- One sheet of the ring that closes a small motor's magnetic circuit round a star of twelve teeth. 1.48 million sheets a year make 20,000 rings, each 25.9 long.
- Datum: motor axis.
- Teeth: every 30°, 3.1 wide, with flat ends 16.85 from the axis. The ring slides over them lengthwise.
- Between the teeth, coil insulation reaches a radius of 16.35.
- Outside: aluminium frame, bore 37 ±0.008, only 0.8 thick in two places. It must centre the ring without being overstrained; adhesive holds the ring when warm.
- A 1.5 mm pin in the frame at 120°, in line with a tooth, ends 17.9 from the axis and stops the ring turning.
- Flux between two teeth: up to 2.9 mWb per metre of length, at 200 Hz. Keep it below 1.7 T.

The ring needs as much iron as fits between coils and frame. Its bore is round at 33, which clears the insulation by 0.15 and leaves a band 2.0 thick: 2.9 / 2.0 = 1.45 T, below the limit.

Each tooth gets a notch 0.38 deep with 0.03 of play all round. Only about 1.6 of ring remains behind it, but the tooth's end fills the notch and carries flux too. The saturation there is still to be tested.

M270-35A in 0.35 sheet limits eddy losses at 200 Hz, and 74 sheets make 25.9. At this number each sheet is stamped. The bonded stack is then ground outside to 37.015. That is a light 0.015 fit, which centres the ring and spares the thin frame.

The pin's notch is 1.7 wide and ends at 17.8, so the pin has 0.1 on every side. It lies behind a tooth, whose iron helps out the narrow neck.

The part in FreeCAD (millimetres):

```python
"""Yoke lamination."""

import FreeCAD as App
import Part
from FreeCAD import Vector

SLOTS = 12
SHEET = 0.35
STATOR_D = 37
SHRINK = 0.015
YOKE_BORE = 33
TOOTH_END, TOOTH_W, TOOTH_PLAY = 16.85, 3.1, 0.03  # the play is all round a tooth's end in its notch
SHOE_R = 12.2
KEY_ANGLE = 120
KEY_FROM = 17.9
KEY_D = 1.5
KEY_L = 4
KEY_PLAY = 0.2

ORIGIN = Vector(0, 0, 0)
AXIS = Vector(0, 0, 1)


def tooth_notches():
    """The room of the twelve teeth in the yoke."""
    length = TOOTH_END - SHOE_R
    width = TOOTH_W + 2 * TOOTH_PLAY
    notch = Part.makeBox(length, width, SHEET, Vector(TOOTH_END + TOOTH_PLAY - length, -width / 2, 0))
    return [notch.rotated(ORIGIN, AXIS, i * 360 / SLOTS) for i in range(SLOTS)]


def yoke():
    ring = Part.makeCylinder((STATOR_D + SHRINK) / 2, SHEET).cut(Part.makeCylinder(YOKE_BORE / 2, SHEET))
    ring.rotate(ORIGIN, AXIS, KEY_ANGLE)  # the ring's seam falls in the keyway
    width = KEY_D + KEY_PLAY
    key = Part.makeBox(KEY_L, width, SHEET, Vector(KEY_FROM - KEY_PLAY / 2, -width / 2, 0))
    key.rotate(ORIGIN, AXIS, KEY_ANGLE)
    return ring.cut(tooth_notches() + [key]).removeSplitter()


result = yoke()
Part.show(result)
```
